This piece carries the three main axes of a hand strap winch and bolts it to a flat bracket, 160 × 100 mm, with M10 bolts. Datum: bracket face z = 0, strap end y = 0, mid-plane x = 0.

- Drum axle, M10 bolt: y 106, z 84. The drum is 128 mm across.
- Drive shaft: y 45.7, z 36.9, in bushes with a 22.08 mm press seat.
- Pawl bolt, M6: y 18.5, z 60.5.
- Tubes 82.68 mm long are clamped between the sides on both bolts.
- A strap anchor, up to 11.6 mm across with its nut, goes in from both sides at y 110.1, z 68.8.
- A spring of 1 mm wire hooks on at x 31, y 15.5, and pulls up with about 30 N.

The strap pulls 5.3 kN toward y = 0, about 55 mm up. The right axle hole sees at most 4.6 kN, the right pawl hole 1.9 kN. Outdoors, wet and salty. 50,000 a year.

Three axes must stay parallel under 5.3 kN, so both sides and the floor are one pressing: 2.66 mm S355, blanked, formed in one stroke and trimmed. The holes are pierced afterwards through both cheeks in line, so forming can't shift them. Powder coat keeps off the salt.

The axle bolt bears at 4,600 / (10 × 2.66) = 170 MPa, with over 9 mm of metal to the cheek's edge and 4.3 mm to the anchor's hole. Lips 10 mm high join the cheeks across both ends. A pad raised 2.5 mm stiffens the floor and leaves the bolt areas flat on the bracket.

The pull lifts the rear, so two of the three slots are there, 25 mm apart. The strap anchor passes through 12.5 mm holes.

For the spring, a dimple lifts the floor by 2.3 mm. Its hook goes down one 3 mm hole and up the next, and the 1 mm wire clears the bracket underneath.

CAD program (CadQuery, mm):

```python
"""Frame."""

from math import cos, radians, sin, tan
import cadquery as cq

INCH = 25.4


def polar(r, angle):
    return cq.Vector(r * cos(radians(angle)), r * sin(radians(angle)))


CENTRES = 76.5
AXLE = cq.Vector(106, 84)
MESH_ANGLE = 38
SHAFT = AXLE - polar(CENTRES, MESH_ANGLE)
PIVOT = cq.Vector(18.5, 60.5)
WIDTH, LENGTH, FRAME_T, FRAME_R = 88, 140, 2.66, 7
LIP_H, LIP_W, LIP_DIP, LIP_DIP_X = 10, 66, 1.5, 39
INNER = WIDTH / 2 - FRAME_T
CHEEK = [(FRAME_R - 1, LIP_H, 0), (10.5, 67, 10), (119, 104, 14), (LENGTH - FRAME_R + 1, LIP_H, 0)]
PAD_W, PAD_L, PAD_H, PAD_CORNER, PAD_SLOPE = 72, 60, 2.5, 6, 40
MOUNT_D, MOUNT_X, MOUNT_Y, MOUNT_SLOT = 10.5, 12.5, 20, 16
AXLE_D = 10
PAWL_BOLT_D = 6
BOLT_PLAY = 0.2
AXLE_HOLE, PIVOT_HOLE = AXLE_D + BOLT_PLAY, PAWL_BOLT_D + BOLT_PLAY
DIMPLE, DIMPLE_D, DIMPLE_H, EYELET_D, EYELET_PITCH = cq.Vector(31, 15.5), 15.6, 2.3, 3, 5.8  # the spring hooks into it
BUSH_HOLE = 22
HUB_D = 3 / 4 * INCH
STRAP_T = 0.75
ANCHOR_ANGLE = -75
ANCHOR_SLIDE = 1.3
ANCHOR_TUBE_D = 3 / 8 * INCH
ANCHOR_R = (HUB_D + ANCHOR_TUBE_D) / 2 + STRAP_T
ANCHOR, ANCHOR_OUT = polar(ANCHOR_R, ANCHOR_ANGLE), polar(ANCHOR_R + ANCHOR_SLIDE, ANCHOR_ANGLE)
ACCESS_D = 12.5  # the anchor goes in through the cheeks, so the strap is changed with the drum in place


def outline(corners):
    """A block across the frame, its side view drawn from (y, z, radius) corners."""
    block = (
        cq.Workplane("YZ", origin=(-WIDTH, 0, 0))
        .polyline([c[:2] for c in corners])
        .close()
        .extrude(2 * WIDTH)
    )
    for y, z, radius in corners:
        if radius:
            block = block.edges(cq.selectors.NearestToPointSelector((0, y, z))).fillet(radius)
    return block


def frame_form(inset, height=110):
    """The pressed shape of the frame: its outside (inset 0) or its inside (inset FRAME_T)."""
    form = (
        cq.Workplane("XY", origin=(0, LENGTH / 2, inset))
        .box(WIDTH - 2 * inset, LENGTH - 2 * inset, height - inset, centered=(True, True, False))
        .edges("|Z or <Z")
        .fillet(FRAME_R - inset)
    )
    spread = 2 * inset * tan(radians(PAD_SLOPE / 2))
    pad = (
        cq.Workplane("XY", origin=(0, LENGTH / 2, inset))
        .placeSketch(cq.Sketch().rect(PAD_W + spread, PAD_L + spread).vertices().fillet(PAD_CORNER + spread / 2))
        .extrude(PAD_H, taper=90 - PAD_SLOPE)
    )
    dimple = (
        cq.Workplane("XY", origin=(DIMPLE.x, DIMPLE.y, inset))
        .circle((DIMPLE_D + spread) / 2)
        .extrude(DIMPLE_H, taper=90 - PAD_SLOPE)
    )
    return form.cut(pad).cut(dimple)


CHEEK_HOLES = [(AXLE, AXLE_HOLE), (SHAFT, BUSH_HOLE), (PIVOT, PIVOT_HOLE), (AXLE + (ANCHOR + ANCHOR_OUT) * 0.5, ACCESS_D)]
EYELETS = [(DIMPLE.x + side * EYELET_PITCH / 2, DIMPLE.y) for side in (-1, 1)]
MOUNTS = [(0, MOUNT_Y), (-MOUNT_X, LENGTH - MOUNT_Y), (MOUNT_X, LENGTH - MOUNT_Y)]

side_view = outline(CHEEK).union(
    cq.Workplane("YZ", origin=(-WIDTH, 0, 0)).rect(LENGTH, LIP_H, centered=False).extrude(2 * WIDTH)
)
for centre, d in CHEEK_HOLES:
    side_view = side_view.cut(
        cq.Workplane("YZ", origin=(-WIDTH, 0, 0)).moveTo(centre.x, centre.y).circle(d / 2).extrude(2 * WIDTH)
    )

lip_dip = (
    cq.Workplane("XZ")
    .polyline([(LIP_W / 2, LIP_H), (LIP_DIP_X, LIP_H - LIP_DIP), (INNER - 0.5, LIP_H)])
    .close()
    .extrude(-LENGTH)
)
mounts = cq.Workplane("XY").pushPoints(MOUNTS).slot2D(MOUNT_SLOT, MOUNT_D, 90).extrude(FRAME_T + DIMPLE_H)
eyelets = cq.Workplane("XY").pushPoints(EYELETS).circle(EYELET_D / 2).extrude(FRAME_T + DIMPLE_H)

frame = (
    frame_form(0)
    .cut(frame_form(FRAME_T))
    .intersect(side_view)
    .cut(lip_dip)
    .cut(lip_dip.mirror("YZ"))
    .cut(mounts)
    .cut(eyelets)
)

result = frame
```
